Under the wearer's seat bone, the rim of a clear plastic thigh socket with a 3 mm wall flexes too much and needs local support from outside. The spot is centred 122° round from the front, toward the other leg, and runs from about 210 mm above the socket's closed end up to the trimmed rim, at about 320 to 350. Socket sections there, front to back by side to side, are 177 x 172 mm at 215, 190 x 183 at 300 and 226 x 198 at 340. The seat bone may bring the full 1,620 N of a heavy, loaded wearer onto this side. Skin, sweat and rain reach the support. Every socket is shaped to one person, so the 1,500 made each year all differ.

No two patches share a shape, so any mould would serve once. Powder printing in PA12 takes the surface straight from the wearer's socket data and needs no support on the curved faces. PA12 is tough and stands sweat.

The patch is a skin 1.5 mm thick that follows the socket's outside at a gap of 0.15 mm, which the adhesive fills. Bonded on, it takes the wall from 3 to about 4.5 mm. With plastics of similar stiffness that makes it (4.5/3)³ = 3.4 times as stiff in bending, and only where the bone presses.

It is about 120 mm wide near the rim and narrows in a smooth curve to a rounded lower end, so the stiffness does not stop at a straight line across the socket. Its top is trimmed to the socket's own rim line, which leaves no step for the thigh. The share of load it really takes has to be tested at the fitting.

The model, in build123d:

```python
"""Brim patch."""

import functools
import math
from bisect import bisect
from build123d import *

FORWARD = (1, 0, 0)
SOCKET_ROWS = [  # z, rear x, front x, outer y, inner y; a dome closes it below the first
    (52, -78, 78, -78, 78), (105, -82, 82, -81, 81), (160, -86, 85, -83, 84), (215, -90, 87, -85, 87), (270, -95, 89, -87, 91),
    (300, -98, 92, -88, 95), (320, -104, 101, -89, 102), (340, -110, 116, -90, 108), (430, -114, 122, -93, 112)]
BRIM = [322, 310, 304, 307, 317, 341, 350, 341, 329, 339, 376, 404, 417, 415, 404, 387, 367, 342]  # its height at even steps round, from the front
BOND = 0.15
PATCH_T, PATCH_TURN = 1.5, 122
PATCH = [(-62, 370), (-59, 312), (-49, 258), (-37, 225), (-19, 208), (6, 226), (36, 275), (60, 325), (68, 370)]


def spot(place, *point):
    return tuple((place * Pos(*point)).position)


def way(place, direction):
    return tuple(Vector(spot(place, *direction)) - place.position)


def spaced(a, b, steps):
    return [a + (b - a) * k / steps for k in range(steps + 1)]


def row_at(rows, z):
    """The sizes at z, on curves through the rows that never overshoot them."""
    k = min(max(bisect([r[0] for r in rows], z) - 1, 0), len(rows) - 2)
    rate = lambda i: [(b - a) / (rows[i + 1][0] - rows[i][0]) for a, b in zip(rows[i], rows[i + 1])]
    slope = lambda i: [2 * p * q / (p + q) if p * q > 0 else 0 for p, q in zip(rate(max(i - 1, 0)), rate(min(i, len(rows) - 2)))]
    h = rows[k + 1][0] - rows[k][0]
    t = (z - rows[k][0]) / h
    return [(1 + 2 * t) * (1 - t) ** 2 * a + t * (1 - t) ** 2 * h * p + t * t * (3 - 2 * t) * b + t * t * (t - 1) * h * q for a, b, p, q in zip(rows[k], rows[k + 1], slope(k), slope(k + 1))][1:]


def oval(x0, x1, y0, y1, fullness, turn):
    """A point on an oval between these limits; fullness 2 is an ellipse, 5 nearly a box."""
    c, s = math.cos(turn), math.sin(turn)
    r = (abs(c) ** fullness + abs(s) ** fullness) ** (-1 / fullness)
    return (x0 + x1) / 2 + (x1 - x0) / 2 * r * c, (y0 + y1) / 2 + (y1 - y0) / 2 * r * s


def loop(points):
    return Wire([Edge.make_spline(points, periodic=True, parameters=list(range(len(points) + 1)))])


def ring(z, x0, x1, y0, y1, fullness=2, count=20):
    return loop([(*oval(x0, x1, y0, y1, fullness, t), z) for t in spaced(0, math.tau, count)[:-1]])


def socket_sizes(z, wall):
    below, sizes, above = (row_at(SOCKET_ROWS, z + step) for step in (-5, 0, 5))
    return [v - wall * math.copysign(math.hypot(1, (b - a) / 10), v) for a, v, b in zip(below, sizes, above)]


@functools.cache
def socket_skin(wall=0.0, top=SOCKET_ROWS[-1][0]):
    """The socket's outer shape, less wall all round."""
    end = SOCKET_ROWS[0][0]
    rings = [ring(end - (end - wall) * math.cos(t), *(v * math.sin(t) for v in socket_sizes(end, wall))) for t in spaced(0.1, math.pi / 2, 8)[:-1]]
    return Solid.make_loft(rings + [ring(z, *socket_sizes(z, wall)) for z in spaced(end, top, 28)])


def brim_line(radius, z=None):
    return loop([(radius * math.cos(t), radius * math.sin(t), z or height) for t, height in zip(spaced(0, math.tau, len(BRIM)), BRIM)])


@functools.cache
def over_brim():
    lines = [brim_line(60), brim_line(150), brim_line(150, 450), brim_line(60, 450)]
    return Solid(Shell([Face.make_surface_from_curves(a.edge(), b.edge()) for a, b in zip(lines, lines[1:] + lines[:1])])).fix()


with BuildPart() as patch:
    with BuildSketch(Plane.YZ.rotated((0, 0, PATCH_TURN))):
        with BuildLine():
            Spline(*PATCH)
            Line(PATCH[0], PATCH[-1])
        make_face()
    extrude(amount=140, dir=way(Rot(0, 0, PATCH_TURN), FORWARD))
    add(socket_skin(-BOND - PATCH_T), mode=Mode.INTERSECT)
    add(socket_skin(-BOND), mode=Mode.SUBTRACT)
    add(over_brim(), mode=Mode.SUBTRACT)

result = patch.part
```
